Behind the rotor tower of our unmanned helicopter, the power board and the root of the tail boom lie open. Cover them, and carry a satellite antenna on top.

From the floor under the mast (y aft, z up):
- keel 56 mm wide, with screw heads 1.65 mm proud of its sides, top edges at z 200, flush cross bar at y 120 with M3 threads at x ±12;
- motor plate ends at y 58, boom clamp begins at y 248;
- boom 30 mm across, axis at z 195, from y 195 aft;
- block that holds the boom's front end, 52 mm wide, from y 187 to 195, top at z 206;
- antenna 26 mm across and 18 g, centred at y 225, with M2.5 threads at x ±10 in its base and its lead at (x 8, y 219);
- a 2.5 mm servo lead comes down at about x 16, y 65.

The cover ahead of the tower is 82 mm wide with its foot at z 175; match that at the front. The board needs moving air. Dry weather, 2 g at most, 40 a year.

The cover has to bridge a boom, hold an antenna and scoop air, all under small loads. Sintered PA12 gives those shapes in one 1.5 mm shell.

It runs from y 58.3 to 247.4, clear of motor plate and clamp. It is 82 mm wide to y 150, then tapers to 65 mm. The roof is at z 208, but the boom's top is at z 210. A ridge therefore rises to z 211.8 over the boom, with a 30.8 mm groove beneath it. The ridge is 21.5 mm wide where it meets the roof, which leaves 1.5 mm of wall beside the groove. With 1 mm less on each side, only 0.85 mm would be left.

The antenna stands on a round pad at z 213. Its screws go in from below, with their heads sunk clear of the boom, and a slanted 3.5 mm hole takes its lead. The pad is 28 mm across, which leaves 1.4 mm of wall outside the recesses for the heads. At the antenna's own 26 mm, a skin of only 0.4 mm would be left, too thin to sinter soundly.

An 8 mm wide rib rests on the bar and takes the two M3 screws; a second rib supports the rear end on the keel. A scoop on each side faces forward, with three small vents near the top edge. A notch in the front edge passes the servo lead.

The part in build123d (millimetres):

```python
"""Rear cover."""

from build123d import *

CLEAR = {2: 2.4, 2.5: 2.9, 3: 3.4, 4: 4.5, 5: 5.5}
SHEET = 2
FRAME_IN = 26
FRAME_OUT = FRAME_IN + SHEET
DECK_Z = 175
FRAME_TOP = 200
BAR, BAR_X = 8, 12
TOP_BARS = [(y, FRAME_TOP - BAR / 2) for y in (-108, -215, 120)]
DECK_HALF = 41
REAR_DECK_TOP = 208
COVER_WALL = 1.5
SEAM = 0.6
REAR_TAPER_Y, REAR_HALF = 150, 32
DIMPLE_Y, DIMPLE_Z = (133, -87, -125, -196, -233, -303, -342), (182, 189, 196)
ANTENNA_Y = 225
ANTENNA_Z = 213
ANTENNA_D = 26
ANTENNA_SCREW = 10
BULKHEAD_IN, PLATE = 51, 6
COVER_END = BULKHEAD_IN + PLATE + 1.3  # the covers lift off past the motor plate
BOOM_D = 30
BOOM_Z = 195
BOOM_Y = (195, 1037)
CLAMP_Y = 254
CLAMP_T = 12
X, Y, Z = Vector(1, 0, 0), Vector(0, 1, 0), Vector(0, 0, 1)
SIDES = (-1, 1)
ADD = Mode.ADD
CUT = Mode.SUBTRACT


def mirrored(half):
    """A whole outline from the half of it that lies at positive u."""
    return [*half, *[(-p[0], *p[1:]) for p in reversed(half) if p[0]]]


def rectangle(u0, u1, v0, v1, radius=0):
    return [(u, v, radius) for u, v in ((u0, v0), (u1, v0), (u1, v1), (u0, v1))]


def outline(plane, points):
    """A sketch through points (u, v), or (u, v, corner radius)."""
    with BuildSketch(plane) as sketch:
        Polygon(*[p[:2] for p in points], align=None)
        for u, v, radius in (p for p in points if len(p) > 2 and p[2]):
            fillet(sketch.vertices().sort_by_distance((u, v, 0))[0], radius)
    return sketch.sketch


def prism(axis, points, start, end, mode=ADD, turn=0):
    """An outline extruded along x (points are y, z), y (x, z) or z (x, y), and turned about z."""
    plane, way = {"x": (Plane.YZ.offset(start), X), "y": (Plane.XZ.offset(-start), Y), "z": (Plane.XY.offset(start), Z)}[axis]
    extrude(outline(plane, points).rotate(Axis.Z, turn), amount=end - start, dir=way.rotate(Axis.Z, turn), mode=mode)


def block(x0, x1, y0, y1, z0, z1, mode=ADD):
    with Locations(((x0 + x1) / 2, (y0 + y1) / 2, (z0 + z1) / 2)):
        Box(abs(x1 - x0), abs(y1 - y0), abs(z1 - z0), mode=mode)


def boss(d, at, way, length, mode=ADD):
    with Locations(Plane(origin=at, z_dir=way)):
        Cylinder(d / 2, length, align=(Align.CENTER, Align.CENTER, Align.MIN), mode=mode)


def cone(d0, d1, at, way, length, mode=ADD):
    with Locations(Plane(origin=at, z_dir=way)):
        Cone(d0 / 2, d1 / 2, length, align=(Align.CENTER, Align.CENTER, Align.MIN), mode=mode)


def cover_section(top, half=DECK_HALF):
    """An open channel with a ledge at each foot."""
    wall, ledge = COVER_WALL, FRAME_OUT + 2.7
    return mirrored([(half - 2, top), (half, top - 2), (half, DECK_Z), (ledge, DECK_Z), (ledge, DECK_Z + wall), (half - wall, DECK_Z + wall),
                     (half - wall, top - 2.6), (half - 2.6, top - wall)][::-1])


def dimples(start, end):
    for side in SIDES:
        with Locations(*[(side * DECK_HALF, y, z) for y in DIMPLE_Y if start < y < end for z in DIMPLE_Z]):
            Cylinder(1.2, 1, rotation=(0, 90, 0), mode=CUT)


start, end = COVER_END, CLAMP_Y - CLAMP_T / 2 - SEAM
screw_y, spine = TOP_BARS[2][0], BOOM_Y[0] - 2
with BuildPart() as part:
    prism("y", cover_section(REAR_DECK_TOP), start, REAR_TAPER_Y)
    dimples(start, end)
    loft([outline(Plane.XZ.offset(-y), cover_section(REAR_DECK_TOP, half)) for y, half in ((REAR_TAPER_Y, DECK_HALF), (end, REAR_HALF + 0.5))], ruled=True)
    block(-FRAME_OUT, FRAME_OUT, screw_y - 4, screw_y + 4, FRAME_TOP, REAR_DECK_TOP - 1)
    block(-FRAME_OUT, FRAME_OUT, end - 2, end, FRAME_TOP, REAR_DECK_TOP - 1)
    prism("y", mirrored([(12, REAR_DECK_TOP - 1), (6, BOOM_Z + BOOM_D / 2 + 1.8)]), spine - 2, end)
    boss(ANTENNA_D + 2, (0, ANTENNA_Y, REAR_DECK_TOP - 1), Z, ANTENNA_Z - REAR_DECK_TOP + 1)  # wider than the antenna, for a wall outside the screw heads
    boss(BOOM_D + 0.8, (0, spine, BOOM_Z), Y, end - spine, CUT)
    boss(3.5, (8, ANTENNA_Y - 6, ANTENNA_Z), (0.5, -0.8, -1), 14, CUT)  # antenna lead
    boss(3.5, (8, ANTENNA_Y - 6, ANTENNA_Z), (-0.5, 0.8, 1), 2, CUT)
    prism("z", rectangle(13, 19, start - 3, start + 11, 2.5), REAR_DECK_TOP - 3, REAR_DECK_TOP + 1, CUT)  # lead of the rear servo
    for side in SIDES:
        boss(CLEAR[3], (side * BAR_X, screw_y, REAR_DECK_TOP), -Z, 10, CUT)
        boss(CLEAR[2.5], (side * ANTENNA_SCREW, ANTENNA_Y, ANTENNA_Z), -Z, 8, CUT)
        boss(5.2, (side * ANTENNA_SCREW, ANTENNA_Y, ANTENNA_Z - 2.5), -Z, 6, CUT)
        for y in (67, 76, 157):  # vents under the top edge
            boss(2, (side * DECK_HALF, y, 202), -side * X, 4, CUT)
        cone(10, 2, (side * (DECK_HALF - 0.5), 104, 189), Y, 22)  # air scoop
        cone(7, 1, (side * (DECK_HALF - 0.5), 104, 189), Y, 15, CUT)
        block(side * (DECK_HALF - 7), side * (DECK_HALF - COVER_WALL), 103, 127, 183, 195, CUT)

result = part.part
```
